- Fills the gap between a robot's elbow and the deck of the wire feeder it carries.
- Datum: the right rear bolt, on the elbow's pad; x forward, y to the other side, z up.
- Four M8 bolts pass through at x = 0 and 22, y = 0 and 44, into the elbow.
- The elbow's pad is flat from about x = −105 to 32, y = −56 to 82.
- The deck's underside is at z = 15. It spans x = −389 to 63, y = −35 to 83.
- The feeder weighs about 9 kg, centred about 150 mm behind the datum, at y = 24. Allow 3 g, or 265 N.
- Welding shop air and spatter.
- One per robot, 1,500 robots a year.

The feeder hangs well behind its bolts, so it tries to tip over the spacer's rear edge. Support behind the bolts matters more than thickness, which the 15 mm gap already fixes.

I give the plate a leg that reaches 92 mm behind the rear bolts on one side. The other side ends 10 mm behind the bolts, so the feeder would tip about a slanting line between the two ends. Its centre lies about 44 mm outside that line, which gives 265 × 0.044 = 12 N m. The bolts lie about 55 mm inside it on average, so they share about 210 N of pull.

Stock 15 mm 6061-T6 plate needs no thickness machining and adds little weight to the arm. A laser cuts the L-shaped outline, with 3 mm outer corners and a 10 mm inner one. Four 9 mm holes are drilled for the M8 bolts, and the piece is painted.

The model, in CadQuery:

```python
"""Feeder spacer. The brief's datum bolt is at x = 44, y = -30 here; z = 0 is the elbow's pad."""

import cadquery as cq

CLEAR = {3: 3.4, 4: 4.5, 5: 5.5, 6: 6.6, 8: 9, 10: 11, 12: 13.5, 16: 18}  # ISO 273
ELBOW_TOP = 176
FEEDER_BOLTS = [(x, y) for x in (44, 66) for y in (-30, 14)]
DECK_Z = 191

result = (
    cq.Workplane("XY")
    .polyline([(34, -62), (100, -62), (100, 52), (-48, 52), (-48, 4), (34, 4)])
    .close()
    .extrude(DECK_Z - ELBOW_TOP)
    .edges("|Z and (<X or >X or <Y or >Y)")
    .fillet(3)
    .edges(cq.selectors.NearestToPointSelector((34, 4, (DECK_Z - ELBOW_TOP) / 2)))
    .fillet(10)
    .faces(">Z")
    .workplane(origin=(0, 0, 0))
    .pushPoints(FEEDER_BOLTS)
    .hole(CLEAR[8])
)
```
